- Part: the sole on which one end of a flail mowing head slides when it cuts at its lowest.
- Datum: x forward, z up, y out from the head's middle, in mm.
- The sole must lie at z = 23, which is 20 below the circle of the hammers.
- The hammers sweep out to y = 600.
- The head's end plate, y = 632 to 640, has its lower edge along (1098, 55), (1480, 55), (1545, 80), (1645, 190). The runner passes beneath and shields it from stones and stumps ahead.
- It hangs from an upright plate, y = 640 to 646 and x = 1095 to 1590, that is welded on its top.
- Load: 3.2 kN including knocks, possibly on one edge.
- It slides forward at 0.5 m/s over soil and stones, and must also back out without digging in sideways.
- 120 a year.

A plain strip with a bevelled tail does the job: 40 mm wide and 8 mm thick, laser-cut from S355, bevelled and folded twice. The thickness is there to wear, and to carry the edges. With 3.2 kN on the inner edge, 25 mm from the upright plate, and 60 mm of length sharing it, the bending is 80 N m on 640 mm³, or 125 MPa. A knock on the upper tip is harder on it: the strip reaches 48 mm past the upright plate there, and 3.2 kN make 154 N m on 427 mm³, or 360 MPa. That is just over the 355 MPa at which S355 yields, so the tip may bend a little; the end plate's edge backs it after about 1 mm.

The strip lies between y = 615 and 655. That keeps 15 mm from the hammers and covers the end plate's whole thickness.

The flat sole runs from x = 1095 to about 1450. Ahead of it the strip rises at 27° and then at 48°, where it lies about 1 mm below the end plate's sloping edge. A stump up to about 135 mm high meets a ramp before it meets the plate; a taller one meets the strip's blunt end or, from about 148 mm, the plate's front edge, which the strip doesn't reach.

The folds have a 20 mm inside radius and the free corners 6 mm, so no sharp corner digs into the turf on the way forward. On the way back the tail leads along the ground, where a square edge 8 mm high could dig in. So the tail's lower edge, corners included, has a bevel 5 mm high and 10 mm long: a ramp of 27°, like the first one ahead. The blunt edge left above it is 3 mm high and starts 5 mm over the sole; round the corners it grows to 6 mm and starts only 2 mm over the sole. All of it comes nearer the ground as the sole wears.

The model, in build123d:

```python
"""Skid runner. x and z are the brief's; y = 0 is the strip's middle, 635 from the head's middle."""

import math
from build123d import *

Z = Vector(0, 0, 1)
RUNNER_T = 8
RUNNER_W = 40
BEVEL_L, BEVEL_H = 10, 5  # under the tail, which leads when the mower backs out


def side(spot, y=0):
    """A point of the side view, at y."""
    return Vector(spot[0], y, spot[1])


def moved_edges(points, distances):
    """A flat polygon with each edge moved inward by its distance."""
    normal = sum((a.cross(b) for a, b in zip(points, points[1:] + points[:1])), Vector()).normalized()
    inward = [normal.cross((b - a).normalized()) for a, b in zip(points, points[1:] + points[:1])]
    corners = []
    for k, p in enumerate(points):
        m, n, a, b = inward[k - 1], inward[k], distances[k - 1], distances[k]
        c = m.dot(n)
        corners.append(p + (m * (a - b * c) + n * (b - a * c)) / (1 - c * c))
    return corners, inward


def folded(t, r, metal, facets, corner=0):
    """Sheet of thickness t, bent with the inside radius r. The facets are one of its faces, drawn with sharp folds:
    each after the first starts with two points on an edge of an earlier one. metal: the side of the first facet on which the sheet lies."""
    facets = [[Vector(p) for p in facet] for facet in facets]
    inward = [moved_edges(f, [0] * len(f))[1] for f in facets]
    normal = inward[0][0].cross(inward[0][1]).normalized()
    normals, setbacks, bends = [normal if normal.dot(metal) > 0 else -normal], [[0] * len(f) for f in facets], []
    for k, facet in enumerate(facets[1:], 1):
        parent, edge = next((i, j) for i, f in enumerate(facets[:k]) for j, (a, b) in enumerate(zip(f, f[1:] + f[:1]))
                            if all((p - a).cross((b - a).normalized()).length < 0.01 for p in facet[:2]))
        out, on = -inward[parent][edge], inward[k][0]
        angle, hinge = out.get_angle(on), out.cross(on).normalized()
        reach = r + t if on.dot(normals[parent]) > 0 else -r
        setbacks[parent][edge] = setbacks[k][0] = abs(reach) * math.tan(math.radians(angle / 2))
        normals.append(normals[parent].rotate(Axis((0, 0, 0), hinge), angle))
        bends.append((parent, edge, k, hinge, angle, reach))
    flats = [moved_edges(f, s)[0] for f, s in zip(facets, setbacks)]
    solids = []
    for flat, setback, n in zip(flats, setbacks, normals):
        face = Face(Wire.make_polygon(flat))
        free = [v for v in face.vertices() for k, p in enumerate(flat) if (Vector(v) - p).length < 0.01 and not (setback[k - 1] or setback[k])]
        solids.append(Solid.extrude(face.fillet_2d(corner, free) if corner and free else face, n * t))
    for parent, edge, k, hinge, angle, reach in bends:
        a, b, n = flats[parent][edge], flats[parent][(edge + 1) % len(flats[parent])], normals[parent]
        span = sorted((p - a).dot(hinge) for p in (a, b, *flats[k][:2]))[1:3]
        p, q = (a + hinge * s for s in span)
        solids.append(Solid.revolve(Face(Wire.make_polygon([p, q, q + n * t, p + n * t])), angle, Axis(p + n * reach, hinge)))
    return solids[0].fuse(*solids[1:]).clean()


def band(line, y0, y1):
    """The facets of a strip that follows a line of the side view."""
    return [[side(a, y0), side(a, y1), side(b, y1), side(b, y0)] for a, b in zip(line, line[1:])]


RUNNER_LINE = [(1085, 31), (1450, 31), (1546, 79), (1622, 163)]  # its sole lies 20 below the hammers' circle

with BuildPart() as part:
    add(folded(RUNNER_T, 20, -Z, band(RUNNER_LINE, -RUNNER_W / 2, RUNNER_W / 2), 6))
    tail, sole = RUNNER_LINE[0][0], RUNNER_LINE[0][1] - RUNNER_T
    with BuildSketch(Plane.XZ):  # the wedge reaches past the strip, along the bevel's slope
        Polygon((tail - BEVEL_L, sole - BEVEL_H), (tail + 2 * BEVEL_L, sole - BEVEL_H), (tail - BEVEL_L, sole + 2 * BEVEL_H), align=None)
    extrude(amount=RUNNER_W, both=True, mode=Mode.SUBTRACT)

result = part.part
```
